Close the cable opening on top of the robot's turret against weld spatter and dust. It must come off with a hex key for work on the cables.

Origin: the turret's axis at the machined top face, x forward, z up. The opening is 118 mm across, centred there. Two pockets beside it reach from x = −54 to −20 and out to y = ±63. The machined flat is 137 mm wide, between slightly higher cast edges. Screw heads inside come to 1 mm below the face.

From x = 68 the casting slopes down at 36° to x = 94.5, z = −19, and then drops vertically. On the right, a stop for the robot's arm stands on this slope, from x = 88 forward and from y = −60 outward. M4 threads wait at (−60, ±50) in the top, and at y = ±25, z = −28 in two pads on the front, whose faces are at x = 96.

The cover carries no load beyond a leaning hand. Quantity: 400 a year.

A single sheet can follow the turret's top, slope and front, so the hood is laser-cut in the flat and bent twice, by 35° and 55°. Its slope, from x = 70 to 96, stays 1 mm clear of the cast one, so the sheet bears on the flat top and the pads. No tool is made for it. The material is 5052-H32, which bends over a 1.5 mm inside radius at 1.5 mm thickness, and it is painted.

The top is 134 mm wide, which leaves 1.5 mm to the cast edge on each side and covers the pockets by 4 mm. It starts at x = −68, 9 mm behind the round opening. It stays flat there, because the screw heads inside leave only 1 mm.

On the slope the sheet narrows in a round front to a tongue 64 mm wide, and clears the arm's stop by 10 mm. Only the tongue takes the second bend, and it ends 7 mm below the front screws. Four M4 screws hold the hood, two at the rear corners and two through the tongue. The rear ones draw the top down. The front ones draw the tongue back against its pads, so the top is pressed down by hand while they are tightened.

CAD program (build123d, mm):

```python
"""Turret hood. Here z counts from the underside of the robot's foot: the turret's machined top face lies at z = 214."""

import math
from dataclasses import dataclass
from build123d import *

UP, DOWN, FRONT, REAR, LEFT, RIGHT = (Vector(v) for v in ((0, 0, 1), (0, 0, -1), (1, 0, 0), (-1, 0, 0), (0, 1, 0), (0, -1, 0)))
CLEARANCE = {3: 3.4, 4: 4.5, 5: 5.5, 6: 6.6}
SINK = {3: 6, 4: 8, 5: 10, 6: 11}
PLINTH_FRONT = 96
PLINTH_KNEE = 196
PLINTH_TOP = 214
PLINTH_SLOPE = 35


def stand(at, way=UP):
    """The place at a point, with z along way."""
    return Plane(at, x_dir=LEFT if abs(way.X) > 0.9 else (FRONT - way * way.X), z_dir=way).location


def moved(points, way, by):
    return [Vector(p) + way * by for p in points]


def contour(circles, grow=0):
    """The face inside a string drawn anticlockwise round circles (x, y, r); a negative r is a hollow."""
    circles = [(x, y, r + grow) for x, y, r in circles]
    following = circles[1:] + circles[:1]
    headings = [math.atan2(b[1] - a[1], b[0] - a[0]) + math.asin((a[2] - b[2]) / math.dist(a[:2], b[:2])) for a, b in zip(circles, following)]
    touch = lambda c, t: Vector(c[0] + c[2] * math.sin(t), c[1] - c[2] * math.cos(t))
    edges = []
    for k, (here, there) in enumerate(zip(circles, following)):
        come, go = headings[k - 1], headings[k]
        if here[2]:
            turn = (go - come) % math.tau if here[2] > 0 else -((come - go) % math.tau)
            edges.append(Edge.make_three_point_arc(touch(here, come), touch(here, come + turn / 2), touch(here, go)))
        edges.append(Edge.make_line(touch(here, go), touch(there, go)))
    return Face(Wire(edges))


def rounded(points):
    """The face inside an anticlockwise polygon whose corners (x, y, r) are rounded."""
    circles = []
    for before, here, after in zip(points[-1:] + points[:-1], points, points[1:] + points[:1]):
        r, corner = (here[2] if len(here) > 2 else 0), Vector(here[:2])
        a, b = (Vector(before[:2]) - corner).normalized(), (Vector(after[:2]) - corner).normalized()
        centre = corner + (a + b) * (r / abs(a.cross(b).Z)) if r else corner
        circles.append((centre.X, centre.Y, r if b.cross(a).Z > 0 else -r))
    return contour(circles)


def oblong(x0, x1, y0, y1, r=0):
    return rounded([(x0, y0, r), (x1, y0, r), (x1, y1, r), (x0, y1, r)])


def disc(r, x=0, y=0):
    return Pos(x, y) * Face(Wire.make_circle(r))


def prism(face, axis, start, end, taper=0, ends=(0, 0)):
    """A face drawn in (y, z), (x, z) or (x, y), run along x, y or z; ends: the edge radius at start and at end."""
    plane, way = {"x": (Plane.YZ, FRONT), "y": (Plane.XZ, LEFT), "z": (Plane.XY, UP)}[axis]
    placed, run = Pos(way * start) * (plane * face), way * (end - start)
    if placed.normal_at().dot(run) < 0:
        placed = -placed
    solid = Solid.extrude_taper(placed, run, taper) if taper else Solid.extrude(placed, run)
    for radius, k in zip(ends, (0, -1)):
        if radius:
            solid = solid.fillet(radius, solid.faces().sort_by(Axis((0, 0, 0), run))[k].edges())
    return solid.solid()


def spun(points, at=(0, 0, 0), way=UP, angle=360):
    """A solid of revolution from corners (r, z, edge radius)."""
    return stand(at, way) * Solid.revolve(Plane.XZ * rounded(points), angle, Axis.Z)


@dataclass
class Drilled:
    """Drilled holes, or reamed ones for dowels; sink: (diameter, depth) of a counterbore."""
    points: list
    way: Vector
    d: float
    depth: float
    sink: tuple = ()
    ream: bool = False
    above: float = 1

    def shapes(self):
        r = self.d / 2
        bottom = [(0, -self.depth - 1 - 0.36 * r), (r - 0.1, -self.depth - 1), (r - 0.1, -self.depth)] if self.ream else [(0, -self.depth - 0.36 * r)]
        mouth = [(r, -self.sink[1]), (self.sink[0] / 2, -self.sink[1]), (self.sink[0] / 2, self.above)] if self.sink else [(r, self.above)]
        return [spun([*bottom, (r, -self.depth), *mouth, (0, self.above)], p, self.way) for p in self.points]


def screw_holes(points, way, m, thick, sunk=0):
    return Drilled(points, way, CLEARANCE[m], thick + 0.5, (SINK[m], sunk) if sunk else ())


def machine(features):
    """Cuts the features from the part being built."""
    add([shape for feature in features for shape in feature.shapes()], mode=Mode.SUBTRACT)


HOOD_TOP_SCREWS = [Vector(-60, y, PLINTH_TOP) for y in (-50, 50)]
HOOD_FRONT_SCREWS = [Vector(PLINTH_FRONT, y, 186) for y in (-25, 25)]
PLINTH_BROW = PLINTH_FRONT - (PLINTH_TOP - PLINTH_KNEE) / math.tan(math.radians(PLINTH_SLOPE))
HOOD_THICK, HOOD_BEND, HOOD_REAR, HOOD_HALF, HOOD_TONGUE, HOOD_END = 1.5, 1.5, -68, 67, 32, 179
HOOD_ROUND, HOOD_ROUND_AT = 108, -82.5  # its round front on the slope: the radius, and the centre's place from the brow


def hood_outline(brow, end):
    """In the flat: square behind, round in front of the brow, and the tongue."""
    top = oblong(HOOD_REAR, end, -HOOD_HALF, HOOD_HALF, 10)
    return (top - (oblong(brow, end + 1, -HOOD_HALF - 1, HOOD_HALF + 1) - disc(HOOD_ROUND, brow + HOOD_ROUND_AT)) + oblong(0, end, -HOOD_TONGUE, HOOD_TONGUE)).face()


with BuildPart() as hood:
    t, lean = HOOD_THICK, math.radians(PLINTH_SLOPE)
    inside = [(HOOD_REAR, PLINTH_TOP), (PLINTH_BROW, PLINTH_TOP, HOOD_BEND), (PLINTH_FRONT, PLINTH_KNEE, HOOD_BEND), (PLINTH_FRONT, HOOD_END)]
    outside = [(PLINTH_FRONT + t, HOOD_END), (PLINTH_FRONT + t, PLINTH_KNEE + t * math.tan(math.pi / 4 - lean / 2), HOOD_BEND + t), (PLINTH_BROW + t * math.tan(lean / 2), PLINTH_TOP + t, HOOD_BEND + t), (HOOD_REAR, PLINTH_TOP + t)]
    add(prism(rounded(inside + outside), "y", -HOOD_HALF, HOOD_HALF))
    outline = hood_outline(PLINTH_BROW, 2 * PLINTH_FRONT)
    add(prism((outline + oblong(0, 2 * PLINTH_FRONT, -HOOD_HALF, HOOD_HALF)).face(), "z", 0, 2 * PLINTH_TOP), mode=Mode.INTERSECT)
    slope = Pos(PLINTH_BROW, 0, PLINTH_TOP) * Rot(0, PLINTH_SLOPE, 0) * Pos(-PLINTH_BROW, 0, 0)
    scrap = oblong(PLINTH_BROW + 1, 1.5 * PLINTH_FRONT, -HOOD_HALF - 1, HOOD_HALF + 1) - outline
    add([slope * prism(corner, "z", -30, 5) for corner in scrap.faces()], mode=Mode.SUBTRACT)
    machine([screw_holes(moved(HOOD_TOP_SCREWS, UP, t), UP, 4, t), screw_holes(moved(HOOD_FRONT_SCREWS, FRONT, t), FRONT, 4, t)])

result = hood.part
```
